Design the piece that a cabinet door shuts against and that its latch hooks behind. Depths count from the cabinet's front, widths from its centre line. The door's rear rim lies at a depth of 22 mm and its edge at 188 mm. The latch turns a cam, 20 mm high, whose tip reaches 202 mm and whose front face runs at 24.8 mm. The side frame, 2 mm painted steel sheet, has its inner face at 228 mm; a removable side panel lies on that face from a depth of 52 mm on. Someone may pull the locked door with 100 N. One is needed for each of 120 cabinets a year.

One small angle of 2 mm DC01 sheet can be doorstop and latch catch at once. Its tongue fills the depth from 22 to 24 mm, so the door's rim rests on the front and the cam passes behind with 0.8 mm to spare.

The tongue starts 180 mm from the centre line. It laps the door by 8 mm and the cam by 22 mm. The other leg lies flat on the side frame for welding and ends at 48 mm, 4 mm before the side panel.

I make it 60 mm high, three times the cam's height, so small errors in the latch's height don't matter. If all 100 N act at the tongue's tip, 46 mm from the leg, the stress is 100 × 46 / 40 mm³ = 115 MPa. It is laser-cut with a single bend and coated together with the cabinet.

CAD program (build123d, mm):

```python
"""Keeper."""

import math
from functools import cache
from build123d import *

CAB_W = 460
SKIN_T = 2
BORDER = 72
PANEL_LAP = 20
DOOR_W = 376
DOOR_DEPTH = 22


def strip(plane, thickness, *corners):
    """Section of bent sheet: one face runs through corners (u, v, radius of that face), the metal lies to its left."""
    points = [Vector(*c[:2]) for c in corners]
    ways = [(b - a).normalized() for a, b in zip(points, points[1:])]
    lefts = [Vector(-w.Y, w.X) for w in ways]
    pairs = list(zip([lefts[0], *lefts], [*lefts, lefts[-1]]))
    others = [p + (a + b) * (thickness / (1 + a.dot(b))) for p, (a, b) in zip(points, pairs)]
    with BuildSketch(plane) as sketch:
        Polygon(*[(p.X, p.Y) for p in points + others[::-1]], align=None)
        for corner, p, q, (a, b) in list(zip(corners, points, others, pairs))[1:-1]:
            fillet(sketch.vertices().sort_by_distance(p)[0], corner[2])
            fillet(sketch.vertices().sort_by_distance(q)[0], corner[2] - math.copysign(thickness, a.cross(b).Z))
    return sketch.sketch


@cache
def make_keeper():
    """The door shuts against its front, and the latch's cam catches behind it."""
    inside = CAB_W / 2 - SKIN_T
    with BuildPart() as keeper:
        extrude(strip(Plane.XY, SKIN_T, (DOOR_W / 2 - 8, DOOR_DEPTH), (inside, DOOR_DEPTH, 2 * SKIN_T), (inside, BORDER - PANEL_LAP - 4)), 30, both=True)
    return keeper.part


result = make_keeper()
```
